The rod joins an air cylinder's piston to the carriage below it. Heights are from the carriage's top face, with the carriage up.

- A coupling on that face has a slot 9.5 mm wide up to 3.1 mm, then 6.5 mm wide up to 13 mm. The rod must hang in it, push and pull, and be free to shift about 0.25 mm sideways.
- The cylinder's cover lies between 21.6 and 29.1 mm, with a 6 mm bore and a rubber rod seal. It has to be threaded over the rod from the top.
- The piston's underside is at 44 mm, with an M4 thread right through its 11 mm. No air may pass along this thread, and the rod must not work loose in it.

The rod moves down by 13 mm. At 8 bar it pulls with 138 N and pushes with 161 N. We build six a year.

A plain turned headed rod does both jobs. The head, 9 mm across and 3 mm thick, leaves 0.25 mm each side in the 9.5 mm slot and 0.1 mm of end play, so the rod carries thrust but no side load.

The shank is 5.96 mm and polished, because up to 38.1 mm it passes through the seal. Stainless 303 turns easily and does not rust there. Its shoulder at 44 mm seats the piston squarely. Just below the shoulder the shank tapers by 0.3 mm a side, so the cover's seal climbs on without being cut.

The M4 thread is 8 mm long and has a relief 3 mm across and 1.5 mm wide, so the shoulder can seat fully. That relief is the weakest section: 138 N over 7.1 mm² is 20 MPa. Strong threadlocker seals the thread and locks it, since the round head can turn in its slot.

CAD program (CadQuery, mm):

```python
"""Piston rod."""

import cadquery as cq

LEAD = 0.5  # lead-in chamfer of seats and spigots
SMALL_LEAD = 0.3
RUN = 0.04  # play of running fits, off the shaft
CYL_Z = 53
CYL_BORE_DEPTH = 37
PISTON_L = 11
BUMPER_T = 1
ROD_D, ROD_HEAD_D, ROD_HEAD_T, ROD_THREAD, ROD_THREAD_L = 6, 9, 3, 4, 8
PISTON_Z = CYL_Z + CYL_BORE_DEPTH - BUMPER_T - PISTON_L
CROSS_Z = 12.5
CROSS_H = 21.5
CROSS_TOP = CROSS_Z + CROSS_H


def turned(*profile):
    """Revolves a half section of (diameter, z) about z."""
    points = [(d / 2, z) for d, z in profile]
    return cq.Workplane("XZ").polyline(points).close().revolve(360, (0, 0, 0), (0, 1, 0))


ROD_SHOULDER = PISTON_Z - CROSS_TOP
ROD_L = ROD_SHOULDER + ROD_THREAD_L
ROD_RELIEF_D, ROD_RELIEF_W = 3, 1.5
ROD_PROFILE = [
    (ROD_THREAD - 2 * LEAD, ROD_L),
    (ROD_THREAD, ROD_L - LEAD),
    (ROD_THREAD, ROD_SHOULDER + ROD_RELIEF_W),
    (ROD_RELIEF_D, ROD_SHOULDER + ROD_RELIEF_W),
    (ROD_RELIEF_D, ROD_SHOULDER),
    (ROD_D - RUN - 2 * SMALL_LEAD, ROD_SHOULDER),
    (ROD_D - RUN, ROD_SHOULDER - 2 * SMALL_LEAD),
    (ROD_D - RUN, ROD_HEAD_T),
    (ROD_HEAD_D - 2 * SMALL_LEAD, ROD_HEAD_T),
    (ROD_HEAD_D, ROD_HEAD_T - SMALL_LEAD),
]

result = turned((0, 0), (ROD_HEAD_D, 0), *reversed(ROD_PROFILE), (0, ROD_L))
```
